- Keeps workshop dust and grease out of a small terminal box on a robot wrist, 10 to 50 °C.
- It lies between a flat and a metal cover. Datum is the connector's axis, x across, y toward the tool.
- The flat is made of two parts; their joint crosses it at y = -12.
- The cover leaves a gap of 1.25 when screwed down. Its recess runs from y = 16 to -28.5 and is 37 wide, open at the sides.
- The inside of the box, 23.8 wide from y = 9.2 to -26.7, must stay clear.
- Four M3 screws pass through, at (±11, 12.5) and (±15, -25).
- 400 a year, with no money for a tool.

A joint line runs under this seal, so it has to be soft enough to fill a small step. Nitrile sheet does that and stands grease. Laser cutting needs no tool, which suits 400 a year, but it allows one thickness only.

Sheet of 1.5 mm in a 1.25 mm gap is squeezed by 17%.

The outline is 36.4 × 43.9 mm, 0.3 mm inside the recess all round, so the rubber has room to spread and isn't pinched under the cover's ends. The opening matches the box at 23.8 × 35.9 mm. The frame is over 6 mm wide at the sides and front but only 1.5 mm at the rear, which is the narrowest seal.

The screw holes are 3.4 mm and keep at least 1.4 mm of rubber round them.

CAD program (OpenSCAD, mm):

```openscad
// Cover gasket.

$fn = 96;

eps = 0.01;

edge = 0.3;  // gap to the edge of the cover's recess, all round
housing_l = 52;
hub_l = 17.5;
plug_depth = 40;
cover_w = 37;
cover_front = 17;
cover_rear = housing_l + hub_l - plug_depth;
cover_hole = 3.4;
housing_taps = [[-11, 12.5], [11, 12.5]];
pad_taps = [[-15, -25], [15, -25]];
cover_screws = concat(housing_taps, pad_taps);
gasket_t = 1.5;
cover_land = 1;
board_w = 22.4;
board_front = 8.5;
board_rear = 26;
board_gap = 0.7;
room_corner = 1.5;

// A rounded rectangle from y = front to y = -rear.
module panel(width, front, rear, corner) {
    translate([0, (front - rear) / 2])
        offset(r = corner)
            square([width - 2 * corner, front + rear - 2 * corner], center = true);
}

module board_room() {
    panel(board_w + 2 * board_gap, board_front + board_gap, board_rear + board_gap, room_corner);
}

module gasket() {
    difference() {
        linear_extrude(height = gasket_t)
            panel(cover_w - 2 * edge, cover_front - cover_land - edge, cover_rear - cover_land - edge, room_corner);
        translate([0, 0, -eps])
            linear_extrude(height = gasket_t + 2 * eps)
                board_room();
        for (p = cover_screws)
            translate([p[0], p[1], -eps])
                cylinder(h = gasket_t + 2 * eps, d = cover_hole);
    }
}

gasket();
```
